A small gear on a toy motor's knurled 1.5 mm shaft drives a crown gear at 3.5:1 and turns at 9,000 rpm with 0.6 mN m, or 1.0 mN m at the current limit. The crown has 28 face teeth of module 0.4, between 5.65 and 6.7 mm from its axis, which crosses the shaft's line 8.85 mm from the motor's face; the shaft ends 3.9 mm from that face, a bearing nose takes the first 1.2 mm, and the room around is 4.7 mm across and 4.8 mm long. It is fitted with a hand press, runs in grease, and 200,000 are needed a year.

The ratio fixes eight teeth, and that few in module 0.4 leave little material round a 1.5 mm shaft. An unshifted gear would have its root at a radius of 1.1 mm, only 0.38 mm outside the bore, and its teeth would be undercut. I shift the teeth outwards by 0.45 module. The root then lies at 1.23 mm, the wall is 0.5 mm, and the tips measure 4.24 mm across, which fits the room.

Nylon runs quietly at this speed and stretches over a press fit without cracking. The bore is 0.05 mm under the shaft, with a small cone at its mouth. The tooth load is low: 1.0 mN m / 1.6 mm = 0.6 N.

The teeth are 2.5 mm wide and cover the whole ring of crown teeth. A 0.6 mm cap closes the far end, so the shaft meets the bore's floor and sets the position without a gauge. The piece is injection moulded, with teeth and bore in the same half of the tool.

The model, in CadQuery:

```python
"""Motor pinion. It is pressed on until the shaft meets the floor of its bore.
z = 0 is the bore's mouth, 1.4 mm from the motor's face; +z points away from the motor."""

import math
import cadquery as cq

RUN = 0.2
MODULE = 0.4
PINION_Z = 8
SHIFT = 0.45
BACKLASH = 0.08
PRESS = 0.05
MOTOR_SHAFT_D = 1.5
PINION_W = 2.5
PINION_CAP = 0.6


def half_tooth(r):
    """Half the angle that a 20 degree tooth spans at radius r; the pinion is shifted out."""
    press, pitch = math.radians(20), MODULE * PINION_Z / 2
    thick = MODULE * (math.pi / 2 + 2 * SHIFT * math.tan(press)) - BACKLASH / 2
    flank = math.acos(min(pitch * math.cos(press) / r, 1))
    return thick / 2 / pitch + math.tan(press) - press - math.tan(flank) + flank


def involute():
    """The outline of a spur gear with round roots, and a tooth on +x."""
    pitch = MODULE * PINION_Z / 2
    low, root, tip = pitch * math.cos(math.radians(20)), pitch - 0.92 * MODULE, pitch + 1.3 * MODULE
    mid, step = (low + tip) / 2, 2 * math.pi / PINION_Z

    def at(r, angle):
        return r * math.cos(angle), r * math.sin(angle)

    gear = cq.Workplane("XY").moveTo(*at(low, -half_tooth(low)))
    for k in range(PINION_Z):
        turn = k * step
        gear = (
            gear.threePointArc(at(mid, turn - half_tooth(mid)), at(tip, turn - half_tooth(tip)))
            .lineTo(*at(tip, turn + half_tooth(tip)))
            .threePointArc(at(mid, turn + half_tooth(mid)), at(low, turn + half_tooth(low)))
            .threePointArc(at(root, turn + step / 2), at(low, turn + step - half_tooth(low)))
        )
    return gear.close()


bore_r = (MOTOR_SHAFT_D - PRESS) / 2
bore = (
    cq.Workplane("XZ")
    .polyline([(0, 0), (bore_r + RUN, 0), (bore_r, RUN), (bore_r, PINION_W), (0, PINION_W)])
    .close()
    .revolve(360, (0, 0), (0, 1))
)

result = (
    involute()
    .extrude(PINION_W)
    .union(cq.Workplane("XY").circle(1.2).extrude(PINION_W + PINION_CAP))
    .cut(bore)
)
```
